- Gives the palm a soft, secure hold on the upper handle of hand snips, with wet or oily hands.
- It covers a rigid polypropylene core and must not peel or creep. Datum: blade pivot axis, x rearward.
- The core has a recess for it over the back and sides, from about x = 66 to 190, bounded by a step.
- The lock's thumb slide moves in a trough in the crown of the back, 8 mm wide, from the grip's mouth at the front to x = 80. It cuts through the recess, which has no step there. The skin must leave it open.
- Recess depth: 1.25 mm on the sides. On the crown of the back it grows from about 1.7 mm at x = 110 to 2.5 mm at x = 140 to 174.
- The finished grip may be no more than 26 mm thick.
- The palm presses with up to 378 N, centred at x = 152.
- Yearly quantity: 200,000.

A thermoplastic elastomer moulded straight over the core bonds to the polypropylene, so there is no glue and no sleeve to creep. It fills the recess flush with the core's outline and ends at the step, where its edge keeps its full thickness and is hard to lift. Round the thumb slide's trough there is no step: the edge is thick there too, but it lies bare beside the thumb and only the bond holds it. Try to peel it there on the first mouldings; if it lifts, the core must keep a rim round the trough, flush with the skin.

The extra depth on the crown becomes a cushion where the palm presses hardest.

For wet hands the back has five shallow scallops, 12.6 mm apart from x = 116 to 166, under the front and middle of the palm; the rear of the palm rests on plain skin. Each is about 5.4 mm wide and 0.6 mm deep, slanted 20°, and fades out on the sides. On the crown at least 1.2 mm of skin remains under them.

The grip stays 24 mm thick at most.

CAD program (CadQuery, mm):

```python
"""Upper grip skin."""

import math
import cadquery as cq

STEP_X, STEP_RUN = 55, 5
SLOT_W = 7.6
SKIN = 1.25
UPPER_ROWS = [
    (61, -1.5, 27.2, 12, 0.95, 0), (72, 0.6, 27.4, 12, 0.95, 0.2), (80, 2.5, 27.4, 12, 0.95, 0.6), (85.5, 3.6, 27.3, 11.8, 0.9, 1),
    (90, 4.4, 24.5, 11.7, 0.85, 0.3), (96, 5.2, 22.3, 11.4, 0.8, 0), (110, 6.8, 22.2, 11.1, 0.75, 0.4), (124, 7.4, 22.2, 10.9, 0.72, 1),
    (140, 6.8, 21.5, 10.6, 0.72, 1.2), (160, 4.9, 19.9, 10.2, 0.72, 1.2), (174, 2.9, 18.8, 9.8, 0.72, 1.2), (181, 1.9, 19.5, 9.4, 0.75, 2.2),
    (187, 1.7, 21.2, 8.8, 0.8, 3.2), (190, 3.2, 20.3, 8, 0.8, 2), (193.8, 8.4, 16.5, 6.2, 0.8, 0), (195, 10.5, 14.1, 2.5, 0.8, 0)]
UPPER_PATCH = [(66.3, 30), (69.2, 20.2, 1), (78.3, 19.9, 2), (88.6, 11, 1), (108, 13.3, 200), (132, 13.9, 200), (158, 11.8, 200), (180.3, 9.1, 2), (190.5, 24), (190.5, 30)]
UPPER_PULL = -3.75
SCALLOP_X, SCALLOP_PITCH, SCALLOP_COUNT, SCALLOP_W, SCALLOP_SLANT, SCALLOP_DEPTH = 116, 12.6, 5, 5.4, 20, 0.6
UPPER_SCALLOP_Y = (17.4, 14.4)
TROUGH = (80, 26, 9, SLOT_W + 0.4)  # for the thumb slide, open to the upper grip's mouth: end x, y, height, width


def shape(corners):
    """A sketch through corners, rounded where they have a radius."""
    face = cq.Sketch().polygon([c[:2] for c in [*corners, corners[0]]])
    for x, y, *radius in corners:
        if radius:
            face = face.vertices(cq.selectors.NearestToPointSelector((x, y, 0))).fillet(radius[0]).reset()
    return face


def even(rows, count=70):
    """Rows at even steps along the outline, on curves that pass through the given rows and never overshoot them."""
    steps = [math.hypot(b[0] - a[0], max(abs(b[i] - a[i]) for i in (1, 2, 3))) for a, b in zip(rows, rows[1:])]
    rates = [[(v - u) / h for u, v in zip(a, b)] for a, b, h in zip(rows, rows[1:], steps)]
    slopes = [rates[0], *([2 * p * q / (p + q) if p * q > 0 else 0 for p, q in zip(a, b)] for a, b in zip(rates, rates[1:])), rates[-1]]
    for i in range(count):
        s, k = i * sum(steps) / (count - 1), 0
        while k < len(steps) - 1 and s > steps[k]:
            s, k = s - steps[k], k + 1
        t, h = s / steps[k], steps[k]
        yield [(1 + 2 * t) * (1 - t) ** 2 * a + t * (1 - t) ** 2 * h * p + t * t * (3 - 2 * t) * b + t * t * (t - 1) * h * q
               for a, b, p, q in zip(rows[k], rows[k + 1], slopes[k], slopes[k + 1])]


def grip_body(rows, inset=0, cushioned=False):
    """A grip's lofted form, or what lies inset within it. The parting is z = 0."""
    sections = []
    for x, inner, outer, half, full, cushion in even(rows):
        crest = inner + 0.4 * (outer - cushion - inner)
        inner, outer, half = inner + inset, outer - inset - cushion * cushioned, half - inset
        quarters = [[(x, y, 0), (x, y + (crest - y) * 0.05, z * k), (x, crest + (y - crest) * k, z), (x, crest, z)] for z in (half, -half) for y, k in ((inner, 0.92), (outer, full))]
        sections.append(cq.Wire.assembleEdges([cq.Edge.makeBezier([cq.Vector(*p) for p in q]) for q in quarters]))
    return cq.Solid.makeLoft(sections)


def skin_zone(rows, patch):
    """What lies within the skin's outline and outside the core."""
    core = cq.Workplane(obj=grip_body(rows, SKIN, cushioned=True))
    return cq.Workplane("XY").placeSketch(shape(patch)).extrude(13, both=True).cut(core)


def scallops(body, heights):
    """Shallow scoops that wrap the back aslant and run out on the sides."""
    first, last = heights
    slant = math.radians(SCALLOP_SLANT)
    scoops = []
    for i in range(SCALLOP_COUNT):
        centre = cq.Vector(SCALLOP_X + i * SCALLOP_PITCH, first + (last - first) * i / (SCALLOP_COUNT - 1), 0)
        sections = []
        for angle in range(-90, 91, 10):
            a = math.radians(angle)
            way = cq.Vector(math.cos(a) * math.sin(slant), math.cos(a) * math.cos(slant), math.sin(a))
            ray = cq.Edge.makeLine(centre, centre + way * 30)
            point = max((v.Center() for v in ray.intersect(body).Vertices()), key=lambda p: p.dot(way))
            face = body.facesIntersectedByLine(centre, way, direction="AlongAxis")[-1]
            normal = face.normalAt(point - way * 0.001).normalized()  # from just inside, clear of the parting
            fade = (angle / 90) ** 12
            across = cq.Vector(1, 0, 0).cross(normal)
            plane = cq.Plane(point + normal * (SCALLOP_DEPTH * (1.3 * fade - 1)), normal.cross(across), across)
            top = SCALLOP_W * (1 - fade / 2) / 2 + SCALLOP_DEPTH
            bottom = top - 2 * SCALLOP_DEPTH
            corners = [(-bottom, 0), (bottom, 0), (top, 2 * SCALLOP_DEPTH), (-top, 2 * SCALLOP_DEPTH)]
            sections.append(cq.Wire.makePolygon([plane.toWorldCoords(c) for c in corners], close=True))
        scoops.append(cq.Solid.makeLoft(sections))
    return cq.Compound.makeCompound(scoops)


def scalloped(rows, heights):
    body = grip_body(rows)
    return cq.Workplane(obj=body).cut(cq.Workplane(obj=scallops(body, heights)))


def trough():
    end, y, height, width = TROUGH
    pull = math.radians(UPPER_PULL)
    plane = cq.Plane((end, y, 0), (0, 0, 1), (-math.cos(pull), -math.sin(pull), 0))
    return cq.Workplane(plane).rect(width, height).extrude(end - STEP_X - STEP_RUN, taper=-1)


skin = (
    scalloped(UPPER_ROWS, UPPER_SCALLOP_Y)
    .intersect(skin_zone(UPPER_ROWS, UPPER_PATCH))
    .cut(trough())
)

result = skin
```
